- One of two handles on top of a small equipment rack; two people lift the loaded rack by them.
- Load: 330 N upward at the middle of the grip.
- Datum: the rack's flat top, midway between the two screws; y along the handle, z up.
- Screws: M5 × 25 button heads at y = ±60, driven from above. Heads are 9.5 mm across and 2.75 mm high, and must not touch the hand. Below the top lie 2.5 mm of sheet and a 2 mm nut, which the screw must pass right through.
- Bare fingers, 25 mm thick, must pass underneath.
- The rack's side edge is 18 mm from the handle's centreline.
- Dry indoor rooms.
- 6,000 a year, at 5 dollars or less each.

At 5 dollars, milling from bar is out; I estimate 24. A drop forging in 6061-T6 should cost about 4, with only the soles and screw bores machined before tumbling. Die casting would leave voids in the 18 mm knees.

The grip is 25 mm wide and 7 mm thick at its middle. Taken as a beam on the two screws, it sees 330 × 120 / 4 = 9,900 N·mm. Over 150 mm³, after draft and rounding, that is 66 MPa, about a quarter of yield.

Under the grip there is 32 mm for the fingers. The legs are 20 mm long, and 45 degree knees join them to the grip. Counterbores of 11 mm sink the heads, with seats 18 mm above the soles, so 7 mm of screw reaches below and passes the 4.5 mm of sheet and nut.

The forging parts on its middle plane with 3 degrees of draft. Its edges are rounded to 1.5 mm for the hand.

The model, in CadQuery:

```python
"""Handle. Stands on its milled soles at z = 0, along y."""

import cadquery as cq

HANDLE_L = 140
HANDLE_W = 25
HANDLE_H = 39
LEG, GRIP_T, OUTER_SLOPE, INNER_SLOPE = 20, 7, 20, 19
HANDLE_SPAN = HANDLE_L - LEG
BORE_D = 11
SEAT_Z = 18
SOLE_HOLE = 6
DRAFT, CORNER_R, EDGE_R, SOLE_STOCK = 3, 2.5, 1.5, 3  # of the forging


def handle_forging():
    """The solid bridge, drafted both ways from its parting on x = 0, with stock under its soles."""
    y, top = HANDLE_L / 2, HANDLE_H
    leg, grip = y - LEG, top - GRIP_T
    half = [(leg - INNER_SLOPE, grip), (leg, grip - INNER_SLOPE), (leg, -SOLE_STOCK),
            (y, -SOLE_STOCK), (y, top - OUTER_SLOPE), (y - OUTER_SLOPE, top)]
    points = half + [(-u, z) for u, z in reversed(half)]
    outline = cq.Sketch().polygon(points + points[:1]).vertices().fillet(CORNER_R)
    return (
        cq.Workplane("YZ")
        .placeSketch(outline)
        .extrude(HANDLE_W / 2, taper=DRAFT)
        .faces(">X").edges().fillet(EDGE_R)
        .mirror("YZ", union=True)
    )


sole_stock = cq.Workplane("XY").rect(2 * HANDLE_W, 2 * HANDLE_L).extrude(-2 * SOLE_STOCK)

result = (
    handle_forging()
    .cut(sole_stock)
    .copyWorkplane(cq.Workplane("XY", origin=(0, 0, HANDLE_H)))
    .pushPoints([(0, -HANDLE_SPAN / 2), (0, HANDLE_SPAN / 2)])
    .cboreHole(SOLE_HOLE, BORE_D, HANDLE_H - SEAT_Z)
)
```
